After a punch has stuck a film patch on a part, a fibre sensor looks straight down to see that the patch is there. This arm holds the sensor.

Zero is the punch's axis, over the middle line of the tape's pockets. On the 24 mm tape that line is 1.25 mm in front of the tape's own middle. An upright plate, 8 mm thick, has its front face 28 mm behind zero. It has a level slot 5.5 mm wide, whose end centres lie 80 and 108 mm to the left. An M5 x 20 screw with a 1 mm washer comes through it from behind. The sensor must stay on the pockets' middle line and slide with the screw from one end of the slot to the other. It is an M6 threaded head, 40 mm long, with a lock nut 10 mm across flats. A film roller's edge is 65 mm to the left of zero and must not be touched. Nor must a post, whose face is 117 mm to the left of zero, or a silencer, which hangs over the slot's near end and stops 9 mm above the slot's middle line.

The load is a tug of about 5 N on the fibre. 150 a year.

With one screw in a slot, the arm needs a flat end that beds squarely on the plate. A small milled block does that better than folded sheet. I use 6061, 16 x 12 mm in section and 36 mm long, anodised.

The rear end has an M5 thread 13 mm deep. The screw enters 11 mm and doesn't bottom. Slackened, it lets the arm slide along the slot.

The M6 thread for the sensor goes straight down through the block, 28 mm from the rear face, so the head stands over the pockets' middle line. Its 12 mm of thread keeps the head upright and allows a height setting under the lock nut. The block reaches 8 mm from the sensor's axis to the front and to each side. At the slot's near end the roller is then still 7 mm away, and the silencer 3 mm above the block. At the far end the post is 1 mm away. The fibre leaves the head's top, which stands at most 34 mm above the screw and 28 mm in front of the plate, so the lever is 44 mm at most. A 5 N tug there is 0.22 N m, which the clamped end face holds easily.

CAD program (build123d, mm):

```python
"""Check arm.

x = y = 0 is the sensor's axis, 80 to 108 mm to the left of the punch's axis. z = 0 is the middle of the block's height, and -y is the front.
"""

import math
from build123d import *

UP = (0, 0, 1)
FRONT = (0, -1, 0)
RIGHT = (1, 0, 0)
CUT = Mode.SUBTRACT
PIPE = 9.73
PITCH = {3: 0.5, 4: 0.7, 5: 0.8, 6: 1, 8: 1.25, 12: 1.75, PIPE: 0.907}
TAP_DRILL = {3: 2.5, 4: 3.3, 5: 4.2, 6: 5, 8: 6.8, 12: 10.2, PIPE: 8.8}
DRILL_POINT = 118
RUN_OUT = 3  # pitches of core hole under a blind thread
HEAD_Y = 16
HEAD_T = 12
HEAD_BACK = HEAD_Y + HEAD_T
CHECK_ARM_W = 16
CHECK_ARM_T = 12


def at(point, way=UP, spin=0):
    """A place whose z points along way; where way is level, its y points up."""
    across = RIGHT if abs(way[2]) > 0.999 else Vector(UP).cross(Vector(way))
    return Location(Plane(point, across, way)) * Rot(0, 0, spin)


def about(size, middle=0):
    return (middle - size / 2, middle + size / 2)


def block(xs, ys, zs, mode=Mode.ADD):
    """A box between the given faces."""
    with Locations((sum(xs) / 2, sum(ys) / 2, sum(zs) / 2)):
        Box(*(abs(b - a) for a, b in (xs, ys, zs)), mode=mode)


def bosses(d, points, way, length, mode=Mode.ADD):
    with Locations(*[at(p, way) for p in points]):
        Cylinder(d / 2, length, align=(Align.CENTER, Align.CENTER, Align.MIN), mode=mode)


def holes(d, points, way, depth):
    """Drilled, reamed or, at a thread's major diameter, tapped holes."""
    bosses(d, points, way, depth, CUT)


def cones(d, end_d, points, way, depth):
    with Locations(*[at(p, way) for p in points]):
        Cone(d / 2, end_d / 2, depth, align=(Align.CENTER, Align.CENTER, Align.MIN), mode=CUT)


def drill_point(d):
    return d / 2 / math.tan(math.radians(DRILL_POINT / 2))


def drilled(d, points, way, depth):
    """Blind holes that end in the drill's point."""
    holes(d, points, way, depth)
    cones(d, 0, [Vector(p) + Vector(way) * depth for p in points], way, drill_point(d))


def tapped(m, points, way, depth):
    """Blind threads, with the core hole running on under them."""
    holes(m, points, way, depth)
    drilled(TAP_DRILL[m], points, way, depth + RUN_OUT * PITCH[m])


with BuildPart() as arm:
    block(about(CHECK_ARM_W), (-CHECK_ARM_W / 2, HEAD_BACK), about(CHECK_ARM_T))
    holes(6, [(0, 0, -CHECK_ARM_T / 2)], UP, CHECK_ARM_T)
    tapped(5, [(0, HEAD_BACK, 0)], FRONT, 13)

result = arm.part
```
